Behind the robot's rear panel opening stands a translucent disinfectant tank. Its hinged cover is yours: 200 a year.

Heights are from the base's top; other positions are from the middle plane and the panel's outer face. The opening is 356 mm wide and 450 high, with hinge cut-outs to 196 mm on the left. The drip tray reaches 48 mm behind the panel, the middle of the tank's face 32.5 mm. The tank's inner floor is 4 mm up with 304 mm of depth above it. Air slots begin at 535 mm.

The cover turns on an axis 196 mm left and 15 mm behind the panel; hinge plates at 70 and 360 mm fix into its corner. A latch pocket, 176 mm wide, sits centrally at the top with its floor at 410 mm.

The robot turns on the spot, so stay within 310 mm of its axis, 200 mm in front of the panel's face. Users must see when a quarter of the liquid is left, and lift the cover off: 2.5 kg at most. It is wiped with disinfectant.

The turning circle shapes the plan. A cover 408 mm wide and 52 mm deep would have square corners 324 mm from the axis. Slanting them brings the farthest point to 302 mm, and the extra folds stiffen the sheet.

It is laser-cut from 1.2 mm DC01, folded and powder coated. About 0.20 m² of sheet weighs 1.9 kg. The back stands 2.8 mm clear of the tray inside. The sides end 4 mm short of the panel, and the lower edge is 2 mm above the base.

The top is bent over from the back wall and rises toward the panel at 56°, so nothing can be left standing on it. It ends 462 mm up, over the opening and below the air slots. A central notch, 176 mm wide, takes the latch pocket.

An upright slot, 102 × 9 mm, runs from 22 to 124 mm above the base. The quarter mark is at 80 mm, but a slot that ended just above it, at 84 mm, would show it only to a user who crouches. The tank's face is 19.5 mm in from the cover's, so from 1 m away, with the eyes 1.2 m above the base, the view through that slot's top would fall 22 mm and end at 62 mm, where 19% is left. With the top at 124 mm, the mark shows from as near as 0.6 m: there the view falls 35 mm and ends at 89 mm.

The model, in OpenSCAD:

```openscad
/*
Tank cover.

The origin is on the robot's axis at the floor: the base's top is at z = 372 and the panel's outer face at y = 200.
The nose points to -y and the robot's left is +x.
*/

$fn = 96;
eps = 0.01;

SKIN = 1.2;
COVER_X = 204;
COVER_BACK_X = 166;
COVER_Y = [204, 218, 252];
COVER_Z = [374, 762, 834];
POCKET_X = 88;
POCKET_Z = 782;
LEVEL_WINDOW_Z = 445;
LEVEL_WINDOW = [102, 9];  // its top is well above the quarter mark, for users who look down through it
BEND_STEPS = 12;

edge = COVER_Y[0];
corner = COVER_Y[1];
back = COVER_Y[2];
bottom = COVER_Z[0];
eaves = COVER_Z[1];
ridge = COVER_Z[2];

rise = norm([back - edge, ridge - eaves]);
stretch = rise / (back - edge);
flat = COVER_BACK_X - 2.5;  // the top's bend ends short of the corners; its edges lie over the walls
gap = 3.5;
notch = (POCKET_Z - eaves) * rise / (ridge - eaves);

function reversed(points) = [for (i = [len(points) - 1 : -1 : 0]) points[i]];

// The whole outline from its half on the +x side.
function mirrored(half) = concat(half, [for (p = reversed(half)) [-p.x, p.y]]);

// Height of the tank cover's sloping top.
function cover_z(y) = eaves + (ridge - eaves) * (back - y) / (back - edge);

function heading(a, b) = atan2(b.y - a.y, b.x - a.x);
function left(angle) = [-sin(angle), cos(angle)];

// One bend to the left, at a depth into the metal; r is the radius of its outer face.
function bend(before, p, after, r, depth) =
    let (
        start = heading(before, p),
        turn = (heading(p, after) - start + 360) % 360,
        centre = p - [cos(start), sin(start)] * r * tan(turn / 2) + left(start) * r
    )
    [for (i = [0 : BEND_STEPS]) centre - left(start + turn * i / BEND_STEPS) * (r - depth)];

// One face of the folded sheet.
function face(points, r, depth) =
    let (n = len(points) - 1)
    concat(
        [points[0] + left(heading(points[0], points[1])) * depth],
        [for (i = [1 : n - 1]) each bend(points[i - 1], points[i], points[i + 1], r, depth)],
        [points[n] + left(heading(points[n - 1], points[n])) * depth]
    );

// Folded sheet: the points run along the outer face, the metal lies to their left, and each corner is a bend of inside radius t.
module fold(points, t, length) {
    linear_extrude(height = length)
        polygon(concat(face(points, 2 * t, 0), reversed(face(points, 2 * t, t))));
}

// Room for the sloping top above the angled wall and the side wall on the +x side.
module wall_top_cut() {
    way = [COVER_X - COVER_BACK_X, corner - back];
    length = norm(way);
    corner_z = cover_z(corner + 1.5) - gap;

    translate([COVER_BACK_X, back, 0])
        rotate([90, 0, atan2(way.y, way.x)])
            linear_extrude(height = 10, center = true)
                polygon([
                    [-200, eaves - gap], [2, eaves - gap],
                    [length - 2, corner_z], [length + 0.5, corner_z],
                    [length + 0.5, ridge + eps], [-200, ridge + eps]
                ]);

    translate([COVER_X, 0, 0])
        rotate([90, 0, 90])
            linear_extrude(height = 4, center = true)
                polygon([
                    [corner + 2, corner_z], [corner - 3, corner_z],
                    [corner - 3, cover_z(corner - 3) - gap],
                    [edge, ridge - gap], [edge - eps, ridge - gap],
                    [edge - eps, ridge + eps], [corner + 2, ridge + eps]
                ]);
}

module walls() {
    difference() {
        translate([0, 0, bottom])
            fold(mirrored([[COVER_X, edge], [COVER_X, corner], [COVER_BACK_X, back]]), SKIN, ridge - bottom);
        for (m = [0, 1])
            mirror([m, 0, 0])
                wall_top_cut();
        translate([-COVER_BACK_X - 1, back - 4, eaves - gap])
            cube([2 * (COVER_BACK_X + 1), 4 + eps, ridge - eaves + gap + eps]);
    }
}

module top() {
    translate([-flat, 0, 0])
        rotate([90, 0, 90])
            fold([[back, eaves - 10], [back, eaves], [back - 6, cover_z(back - 6)]], SKIN, 2 * flat);

    translate([0, back, eaves])
        rotate([atan2(ridge - eaves, back - edge), 0, 180])
            translate([0, 0, -SKIN])
                linear_extrude(height = SKIN)
                    polygon(mirrored([
                        [POCKET_X, notch], [POCKET_X, rise - 2], [COVER_X, rise - 2],
                        [COVER_X, (back - corner) * stretch], [COVER_BACK_X + 1, 2.5]
                    ]));
}

module level_window() {
    hull()
        for (s = [1, -1])
            translate([0, back + eps, LEVEL_WINDOW_Z + s * (LEVEL_WINDOW[0] - LEVEL_WINDOW[1]) / 2])
                rotate([90, 0, 0])
                    cylinder(d = LEVEL_WINDOW[1], h = SKIN + 2 * eps);
}

difference() {
    union() {
        walls();
        top();
    }
    level_window();
}
```
